A chiller's sheet-metal tank, 190 x 122 mm inside with 1 mm walls of stainless 304, needs a flat, stiff edge for its screwed-on lid. The lid and all that hangs from it weigh about 3 kg. Its M4 screws stand at the four corners and the four side middles of a 203 x 135 mm rectangle centred on the tank, and reach 4 mm below the sealing face. Round each screw is a 7 mm stop ring, and the foam gasket needs at least 2.5 mm of land on either side of it. The case leaves 221 mm of width. Cold water or glycol wets the inner edge. Yearly need: 2,000.

The tank's 1 mm wall can't hold a thread or a gasket, so the rim is a separate frame, laser-cut from 4 mm stainless 304 and welded on top. The same steel as the tank welds cleanly and is passivated with it.

Four millimetres takes the whole reach of the screws, which is 5.7 turns of M4. The eight holes are tapped after welding, so that heat and spatter can't spoil the threads. The weld can still pull the laser-cut holes themselves out of place, and the lid's 4.5 mm holes allow for 0.25 mm of that each way.

The opening matches the tank at 190 x 122 mm with 1 mm corners. A land of 13 mm puts the screws in its middle and leaves 3 mm of gasket on each side of a stop ring. That makes the frame 216 x 148 mm, inside the 221 mm available. The outer corners have a radius of 6.5 mm, concentric with the corner screws.

The part in CadQuery (millimetres):

```python
"""Tank rim."""

import cadquery as cq

THIN = 1
TANK_W = 190
TANK_D = 122
RIM_W = 13
RIM_T = 4
LID_SCREWS = [(i * (TANK_W + RIM_W) / 2, j * (TANK_D + RIM_W) / 2) for i in (-1, 0, 1) for j in (-1, 0, 1) if i or j]
t = RIM_T
screw_hole = 4
open_middle = True

plate = (
    cq.Workplane("XY")
    .rect(TANK_W + 2 * RIM_W, TANK_D + 2 * RIM_W)
    .extrude(t)
    .edges("|Z")
    .fillet(RIM_W / 2)
)
if open_middle:
    opening = cq.Workplane("XY").rect(TANK_W, TANK_D).extrude(t).edges("|Z").fillet(THIN)
    plate = plate.cut(opening)

screws = cq.Workplane("XY").pushPoints(LID_SCREWS).circle(screw_hole / 2).extrude(t)
plate = plate.cut(screws)

result = plate
```
